Two rollers steady one end of a paving clamp as it comes down on finished paving. This is the rolling part.

- Axle: a fixed steel sleeve, 21.7 mm outside, level.
- Side room: 45 mm along the axle, between a 40 mm round leg and a washer.
- A fixed tube, 50 mm across, surrounds the leg. At the highest setting its end comes down to 37 mm above the axle, so the wheel must pass beside it.
- Load: 2.8 kN at worst, at walking pace and for short runs.
- It must not mark new concrete, and must run in wet sand without grease.
- Diameter between 120 and 150 mm.
- 300 a year.

Steel would mark the paving, and a rolling bearing would fill with sand. A solid PA6 wheel runs straight on the sleeve. Over a 22 mm bore 44 mm long, 2.8 kN presses with 2.9 MPa, which nylon stands dry at this speed only for short runs. With 300 a year a mould would not pay, so it is turned from bar.

The wheel is 135 mm across with a 36 mm tread. Its hub fills the side room but for 1 mm. The hub stands out 7 mm on the leg's side and 1 mm on the washer's. With 5 mm on the leg's side, the tread would clear the 50 mm tube by only 0.5 mm when the side play is shared; at the end of that play no gap would be left, and the 0.3 mm of play on the sleeve would let the rim lean in by another 0.3 mm and rub on the tube. The 7 mm leave 2 mm at the end of the play, and 1.7 mm when the wheel leans. They also put the tread's middle 3 mm off the hub's, so the pressure rises to 4.1 MPa at the washer's end of the bore, which wears first. The hub is 40 mm across, and its top stays 17 mm below the tube's end. The tread's edges have 3 mm chamfers.

The part in CadQuery (millimetres):

```python
"""Wheel. The level axle is the z axis here, and z = 0 is the hub's end at the leg."""

import cadquery as cq

WHEEL_D, WHEEL_W, WHEEL_HUB_D, WHEEL_HUB_L, WHEEL_DISH, AXLE_D = 135, 36, 40, 44, 1, 22  # the hub stands out by WHEEL_DISH at the washer, and by the rest at the leg

hole, hub, rim, back = AXLE_D / 2, WHEEL_HUB_D / 2, WHEEL_D / 2, WHEEL_HUB_L - WHEEL_W - WHEEL_DISH

result = (
    cq.Workplane("XZ")
    .polyline([(hole, 0), (hub, 0), (hub, back), (rim - 3, back), (rim, back + 3), (rim, back + WHEEL_W - 3), (rim - 3, back + WHEEL_W),
               (hub, back + WHEEL_W), (hub, WHEEL_HUB_L), (hole, WHEEL_HUB_L)])
    .close()
    .revolve(360, (0, 0, 0), (0, 1, 0))
)
```
